The controller board of a classroom robot stands upright in an edge socket. It needs a soft cover with a cat's face and ears that children can pull on and off.

Datum: the middle of the board's lower edge, and its middle plane.
- Board: 51.6 wide, 42 high, 1.6 mm thick, upper corners 3 mm radius.
- The socket covers the lowest 6.7 mm.
- Front: 25 lamps on a 4 mm grid centred 20.1 mm up, 1.5 mm from the middle plane, to shine through softly. Two 6 mm square buttons at ±19.55, 21 mm up, reach 3.8 mm and must be free to press.
- Back: parts reach 5.8 mm from the middle plane. A USB port, 7.5 × 2.7 mm, opens at the top centre.
- A moving barrel ends close behind the board, 56 mm above the lower edge.
- It must stay on by itself and soften knocks.
- 5,000 a year.

A cover that stretches on and grips needs rubber, so I choose silicone, compression moulded round a blade shaped like the controller. The soft piece peels off the blade, undercuts included.

The board sits in a groove 0.2 mm narrower than its width and 0.04 mm thinner than its thickness. That stretch and the two buttons are the only fastening: the buttons reach 0.6 mm past the front wall's inner face, so the wall bulges over them on its way and they catch in their openings. The pocket leaves 0.3 mm behind the tallest part. Side walls are about 1.4 mm, and the foot stops at 7.5 mm, 0.8 mm above the socket.

In front of the lamps the wall is 2.4 mm thick, with a 2.35 mm square well over each lamp. Each well's floor is 0.6 mm, thin enough to glow, while the ribs between keep the dots apart. The buttons have 6.5 mm openings and lie 0.5 mm below the face, so a bump doesn't press them.

Eyebrows, whiskers and an oval are cut through the front. The ears are open loops that end 50.8 mm up, 5 mm below the barrel's level. Notches in both sides give fingers a hold.

CAD program (FreeCAD, mm):

```python
"""Sleeve. Silicone cat sleeve. The origin is the middle of the board's lower edge, in its middle plane; y runs up the board, and z out of its front."""

import FreeCAD as App
import Part
from FreeCAD import Vector

BIT_WIDE, BIT_HIGH, BIT_THICK = 51.6, 42, 1.6  # micro:bit; heights below count from its lower edge
LAMP_PITCH = 4
LAMP_Z = 20.1
BUTTON_X = 19.55
BUTTON_Z = 21
BUTTON = 6
SLEEVE_WIDE, SLEEVE_FOOT, SLEEVE_TOP, SLEEVE_WALL = 54.3, 7.5, 43.2, 1.4
SLEEVE_FRONT, SLEEVE_BACK, LAMP_ROOM = 4.3, 7.5, 1.9  # from the controller's middle plane
EAR_X, EAR_D, EAR_HOLE, EAR_HIGH, EAR_THICK = 19.4, 10.3, 4.4, 7.6, 3
NOTCHES, OVAL_Z, SLEEVE_BLEND = (25, 30, 35), 33.7, 0.4


def block(wide, high, thick, x, y, z):
    """A box centred on x, that reaches up from y and forward from z."""
    return Part.makeBox(wide, high, thick, Vector(x - wide / 2, y, z))


def round_corners(box, radius, above=0):
    """The box with its edges along z rounded, where they lie higher than above."""
    return box.makeFillet(radius, [e for e in box.Edges if e.BoundBox.ZLength > 0.01 and e.CenterOfMass.y > above])


def bar(a, b, width):
    """A strip of that width from point a to point b; round ends reach half the width beyond them."""
    a, b = Vector(*a), Vector(*b)
    way = (b - a).normalize() * (width / 2)
    side = Vector(-way.y, way.x, 0)
    outline = [
        Part.LineSegment(a - side, b - side),
        Part.Arc(b - side, b + way, b + side),
        Part.LineSegment(b + side, a + side),
        Part.Arc(a + side, a - way, a - side),
    ]
    return Part.Face(Part.Wire([c.toShape() for c in outline]))


def raised(face, low, high):
    """The flat face as a solid between two heights in z."""
    return face.translated(Vector(0, 0, low)).extrude(Vector(0, 0, high - low))


def sleeve_pocket(below=1):
    """The room for the controller, open downward: a groove for the board, and space before and behind it."""
    foot, high = SLEEVE_FOOT - below, BIT_HIGH - SLEEVE_FOOT + below
    groove = block(BIT_WIDE - 0.2, high, BIT_THICK - 0.04, 0, foot, 0.02 - BIT_THICK / 2)
    groove = round_corners(groove, 2.9, SLEEVE_FOOT + 1 + high / 2 - 1) if False else groove.makeFillet(
        2.9, [e for e in groove.Edges if e.BoundBox.ZLength > 0.01 and e.CenterOfMass.y > BIT_HIGH - 1]
    )
    room = block(BIT_WIDE - 5, high, SLEEVE_FRONT + SLEEVE_BACK - 2 * SLEEVE_WALL + 0.3, 0, foot, SLEEVE_WALL - SLEEVE_BACK)
    # the wall is thicker before the lamps
    room = room.cut(block(5 * LAMP_PITCH + 2, 3 * BIT_HIGH, SLEEVE_FRONT, 0, -1.5 * BIT_HIGH, LAMP_ROOM))
    return groove.fuse(room).removeSplitter()


def usb_way(long=4):
    """The programming plug's way through the sleeve's top."""
    return block(8.4, long, 3.4, 0, BIT_HIGH - 0.5, -BIT_THICK / 2 - 3.4)


sleeve = block(SLEEVE_WIDE, SLEEVE_TOP - SLEEVE_FOOT, SLEEVE_FRONT + SLEEVE_BACK, 0, SLEEVE_FOOT, -SLEEVE_BACK)
sleeve = round_corners(sleeve, 2, SLEEVE_TOP - 1)
sleeve = sleeve.makeFillet(1.2, [e for e in sleeve.Edges if e.BoundBox.ZLength < 0.01 and e.CenterOfMass.y > SLEEVE_FOOT + 1])

ears = []
for x in (-EAR_X, EAR_X):
    reach = EAR_HIGH - EAR_D / 2
    a, b = (x, SLEEVE_TOP - reach), (x, SLEEVE_TOP + reach)
    ear = raised(bar(a, b, EAR_D), -EAR_THICK / 2, EAR_THICK / 2)
    ears.append(ear.cut(raised(bar(a, b, EAR_HOLE), -EAR_THICK / 2, EAR_THICK / 2)))
sleeve = sleeve.multiFuse(ears).removeSplitter()
sleeve = sleeve.makeFillet(SLEEVE_BLEND, [e for e in sleeve.Edges if e.CenterOfMass.y > SLEEVE_TOP + 0.5 and e.BoundBox.ZLength < 0.01])
sleeve = sleeve.makeFillet(SLEEVE_BLEND, [e for e in sleeve.Edges if e.CenterOfMass.y < SLEEVE_FOOT + 0.01])

sides = [(side, y) for side in (-1, 1) for y in NOTCHES]
sleeve = sleeve.cut([  # grip notches
    Part.makeCylinder(1, 4 * SLEEVE_BACK, Vector(side * (SLEEVE_WIDE / 2 + 0.3), y, -2 * SLEEVE_BACK)) for side, y in sides
])
sleeve = sleeve.cut([
    raised(bar((side * SLEEVE_WIDE / 2 - 1.8, y), (side * SLEEVE_WIDE / 2 + 1.8, y), 1.6), SLEEVE_FRONT - 0.7, SLEEVE_FRONT)
    for side, y in sides
])
sleeve = sleeve.cut(sleeve_pocket())

# a well for each lamp, with a thin floor that spreads its light
floor = LAMP_ROOM + 0.6
sleeve = sleeve.cut([
    round_corners(block(2.35, 2.35, SLEEVE_FRONT - floor, i * LAMP_PITCH, LAMP_Z + j * LAMP_PITCH - 2.35 / 2, floor), 0.3)
    for i in range(-2, 3) for j in range(-2, 3)
])

# button, eyebrow and three whiskers on each side, and the oval
floor = LAMP_ROOM - 0.1
size = BUTTON + 0.5
brow = [Vector(x, y, 0) for x, y in ((14.2, 27.7), (14.8, 25.8), (22.2, 28), (21, 31), (14.2, 27.7))]
face = [
    round_corners(block(size, size, SLEEVE_FRONT - floor, BUTTON_X, BUTTON_Z - size / 2, floor), 0.5),
    raised(Part.Face(Part.makePolygon(brow)), floor, SLEEVE_FRONT),
]
for a, b in (((16.3, 14.4), (22.2, 15.3)), ((16.3, 12.7), (22.7, 12.7)), ((16.3, 11), (22.2, 10.1))):
    face.append(raised(bar(a, b, 1), floor, SLEEVE_FRONT))
face += [s.mirror(Vector(0, 0, 0), Vector(1, 0, 0)) for s in face]
face.append(raised(bar((-2, OVAL_Z), (2, OVAL_Z), 4.8), floor, SLEEVE_FRONT))
sleeve = sleeve.cut(face)
sleeve = sleeve.cut(usb_way())

result = sleeve.removeSplitter()
Part.show(result)
```
